Ten panels a year close the tailgate of a truck-shaped computer case and carry its two rear fans. Heights are from the underside of the lower rail, widths from the centre line.

- The panel lies against two level rails, at heights 0 to 16 and 112 to 128 mm. M4 screws can enter anywhere along their middle lines, at 8 and 120 mm.
- Posts begin at 112 mm each side. Corner joints lie on the upper rail's face beyond 92 mm.
- The fans are 80 x 80 x 25 mm, 73 g each, with a 76.4 mm bore and holes on a 71.5 mm square for 5 mm self-tapping screws. Their centres are 48 mm each side, at height 66 mm. They hang inside and blow out.
- Black, in plain view, indoors.

Two fans weigh 1.4 N together, so a thin sheet is enough. I use 1.6 mm matt black ABS, CNC-routed, which needs no paint and no special tool for ten pieces, only a scrape along the edges to take off burrs. It must not be laser-cut: ABS melts at the edges and gives off toxic fumes, hydrogen cyanide among them. A 2 mm cutter leaves a 1 mm radius in the two inner corners where the panel narrows, which still clears the corner joints.

The panel is 222 mm wide and 128 mm high, covering both rails and stopping 1 mm short of the posts. Above 111 mm it narrows to 182 mm, which leaves 1 mm beside each corner joint and lets the sheet lie flat on the upper rail.

The openings are 78 mm, a little over the fan's bore, so their edges don't stand in the air stream. They leave an 18 mm web in the middle. Each has four 5.2 mm holes that pass the fan screws into the frame behind. Four 4.5 mm holes at 60 mm from the centre, on the rails' middle lines, fix the panel. The fans can be screwed to it on the bench and the whole fitted as one.

The part in CadQuery (millimetres):

```python
"""Tail panel.

x runs across from the centre line and y up from the table: the lower rail's underside is y = 139.
"""

import cadquery as cq

RAIL = 16
MID = RAIL / 2
M4_HOLE = 4.5
PANEL = 1.6
CORNER_ARM = 36
HALF = 128
X_IN = HALF - RAIL
SET_BACK = 1  # the panel's gap to the posts and corner joints
Z_FLOOR = 139
Z_TAIL = 267
FAN_X = 48
TAIL_FAN_Z = 205
FAN_OPENING = 78
TAIL_SCREW_X = 60
FAN_HOLES = 71.5


def notched(half, y0, y1, neck, step):
    """A plate of that half width, which narrows to neck above step."""
    return [(-half, y0), (half, y0), (half, step), (neck, step), (neck, y1), (-neck, y1), (-neck, step), (-half, step)]


FANS = [(-FAN_X, TAIL_FAN_Z), (FAN_X, TAIL_FAN_Z)]
FAN_CORNERS = [(x + a * FAN_HOLES / 2, y + b * FAN_HOLES / 2) for x, y in FANS for a in (-1, 1) for b in (-1, 1)]

TAIL_SCREWS = [(s * TAIL_SCREW_X, z) for s in (-1, 1) for z in (Z_FLOOR + MID, Z_TAIL - MID)]

outline = notched(X_IN - SET_BACK, Z_FLOOR, Z_TAIL, HALF - CORNER_ARM - SET_BACK, Z_TAIL - RAIL - SET_BACK)

result = (
    cq.Workplane("XY")
    .polyline(outline)
    .close()
    .extrude(PANEL)
    .faces(">Z")
    .workplane(origin=(0, 0, 0))
    .pushPoints(FANS)
    .hole(FAN_OPENING)
    .pushPoints(FAN_CORNERS)
    .hole(5.2)
    .pushPoints(TAIL_SCREWS)
    .hole(M4_HOLE)
)
```
